Two fans at the tail of a robot must draw fresh air through vents in the rear cover, not warm air from the bay. Beside them is a service hatch, which must be shut off from both. Design the duct between panel and cover.

Heights are above the floor, widths from the centreline.

- Panel: flat and upright, ±160 mm wide, top edge at 525 mm. The duct stays on it.
- Cover: leans forward by 4.5°. Its inner face is 24 mm behind the panel at 300 mm height and 7 mm at 517 mm.
- A sponge gasket on the duct fills 4.2 mm before the cover, which comes off for service.
- Fans: two of 120 mm, at ±78 mm, height 456 mm. Vents: ±134 mm, 400 to 513 mm.
- Hatch: from −138 to +68 mm, 303 to 367 mm.
- Load: air pressure and the gasket only. 300 a year.

Air and hatch need two separate rooms, so the duct is a frame with a crossbar. Both rooms are 278 mm wide at the mouth. The lower is 84 mm high and takes in the hatch; the upper, at 127 mm, takes in vents and fans.

Because the cover leans, the frame is a wedge. It is about 21 mm deep at the bottom and 3 mm at the top, with its back cut flat to lie on the panel. Bent sheet would need several joined strips to follow this, and 300 a year don't repay a mould. Printed in PA12 it is one tight piece without tooling.

The walls are 3 mm thick, which is ample for air pressure and gives a fair edge to glue to the panel. Toward the cover they widen into a flange 6 mm wide and 2 mm thick, so that the gasket has a face to stick to. The flange ends just below the panel's top edge.

The part in CadQuery (millimetres):

```python
"""Tail duct."""

import math
import cadquery as cq

HOOD_Z = 228
DRAFT = 4.5
WALL = 4
TAIL_Y = 504
DUCT_W, DUCT_ROOMS, DUCT_RIM, DUCT_GAP = 278, [(300, 384), (390, 517)], 6, 4.2  # one room behind the hatch, one behind the vents
SHEET = 3
THIN = 2
PANEL_Y = 470


def rounded(w, h, r, at=(0, 0)):
    return cq.Sketch().push([at]).rect(w, h).reset().vertices().fillet(r)


NORMAL = cq.Vector(0, math.cos(math.radians(DRAFT)), math.sin(math.radians(DRAFT)))
DUCT_AT = cq.Plane(
    origin=cq.Vector(0, TAIL_Y, HOOD_Z) - NORMAL * (WALL + DUCT_GAP),
    xDir=(-1, 0, 0),
    normal=NORMAL,
)


def duct_rooms(grow=0, rooms=DUCT_ROOMS):
    """Width, height, corner radius and middle of each."""
    return [(DUCT_W + 2 * grow, high - low + 2 * grow, 2 + grow, (0, (low + high) / 2 - HOOD_Z + 1.5)) for low, high in rooms]


def duct_rim(grow=DUCT_RIM):
    return duct_rooms(grow, [(DUCT_ROOMS[0][0], DUCT_ROOMS[-1][1])])[0]


def duct_frame(width, depth):
    grow = (DUCT_RIM - width) / 2
    frame = cq.Workplane(DUCT_AT).placeSketch(rounded(*duct_rim(grow + width))).extrude(-depth)
    for room in duct_rooms(grow):
        frame = frame.cut(cq.Workplane(DUCT_AT).placeSketch(rounded(*room)).extrude(-depth))
    return frame


beyond_panel = cq.Workplane("XZ", origin=(0, PANEL_Y, 0)).rect(400, 1200).extrude(100)

result = (
    duct_frame(DUCT_RIM, THIN)
    .union(duct_frame(SHEET, TAIL_Y - PANEL_Y))
    .cut(beyond_panel)
)
```
